The shoulder of a robot arm needs a cushion at each end of its travel, 4,000 a year in all.

A curved track is cut into the arm's end face: 14 mm wide, 20.5 mm deep, 56 mm mean radius, with round ends of 7 mm radius. A steel stop with a round nose, 12 mm across, runs in it. The stop is a straight bar, so its nose runs 0.5 mm outside the track's middle line; it ends 1 mm above the track's floor. At the end of normal travel the nose is 6.5 mm from the track's end, and it must not touch the cushion until half a degree later.

If the controller fails, the arm can arrive at its full 380° a second with 7 kg held 746 mm from the shoulder's axis, and the drive pushes with 395 N m, about 7 kN at the track's radius. The castings meet 2 to 3° past the end of travel, so the cushion has little room to give. Coolant and oil reach it. It is changed after a crash.

Seven kilonewtons in a 14 mm track calls for a hard elastomer, so this is TPU of Shore D 55. At 4,000 a year a simple injection mould pays.

One end is rounded to the track's 7 mm radius and is glued against its end wall. The other is hollowed to 6.5 mm radius, so the 12 mm nose beds in it instead of cutting a line. Between them are 5.7 mm of material. On the track's middle line 6 mm would leave the half degree, 0.5 mm, free at the end of travel. But the nose runs 0.5 mm further out, and would touch the hollow's outer corner after only 0.28°. So the hollow is 0.3 mm deeper, and the nose touches after 0.55°.

The block is 12 mm wide in the 14 mm track. Rubber hardly changes volume, and the 1 mm on each side gives it somewhere to bulge. It is 20 mm high, 0.5 mm below the track's mouth, with 0.6° of taper for the mould. The hollow's mouth is 9.9 mm wide and the nose meets 19 mm of its height, so it presses with at least 7,000 / (9.9 × 19) = 37 MPa. How far the cushion yields under that is to be tested.

That is the push of a stalled drive. The cushion can't stop a runaway arm: at full speed the 7 kg alone move at 4.95 m/s and bring 86 J. From the first touch to where the castings meet there are 2.4 mm at most, so it would take 86 / 0.0024 = 36 kN on average, besides the drive's 7 kN, and the castings will strike. No cushion can prevent that in 2.4 mm, so the designer of the robot's controls is asked for a monitor, separate from the controller, that watches the shoulder's angle and speed, and cuts the drive and closes the brake early enough for the arm to arrive at 38° a second or less. At that tenth of the speed the load brings 0.9 J, or 0.6 kN on average over 1.4 mm. With the arm's own links and the drive's turning parts it is perhaps three times that, still under 2 kN.

CAD program (CadQuery, mm):

```python
"""J2 buffer."""

import math
import cadquery as cq


class Stop:
    """A hard stop: a steel pin, or a dog whose round ends lie `run` apart, travels in a track with a urethane buffer at each end."""

    def __init__(self, r, angle, d, run, length, depth, buffer):
        self.r, self.angle, self.d, self.run = r, angle, d, run
        self.length, self.depth, self.buffer = length, depth, buffer

    width = property(lambda self: self.d + (2 if self.run else 1))
    cradle = property(lambda self: self.buffer - (self.width - self.d) / 2)


STOPS = {"J1": Stop(77, -90, 12, 0, 45, 44, 18), "J2": Stop(56, 0, 12, 20, 30, 20.5, 6), "J3": Stop(45, 0, 10, 10, 25, 16, 6), "J5": Stop(38.5, 90, 8, 0, 18, 6.5, 5)}
stop = STOPS["J2"]

end_r = stop.width / 2
side = stop.d / 2
front = stop.cradle - stop.d / 3
nose_x = stop.cradle + 0.2  # 0.3 deeper than the track's middle line needs, as the nose runs 0.5 outside it
nose_r = stop.d / 2 + 0.5
back = -math.sqrt(end_r**2 - side**2)  # where the track's round end meets the flat sides
lip = math.sqrt(nose_r**2 - (nose_x - front) ** 2)  # where the cradle meets the front

buffer = (
    cq.Workplane("XY")
    .moveTo(front, lip)
    .lineTo(front, side)
    .lineTo(back, side)
    .threePointArc((-end_r, 0), (back, -side))
    .lineTo(front, -side)
    .lineTo(front, -lip)
    .threePointArc((nose_x - nose_r, 0), (front, lip))
    .close()
    .extrude(stop.depth - 0.5, taper=0.6)
)

result = buffer
```
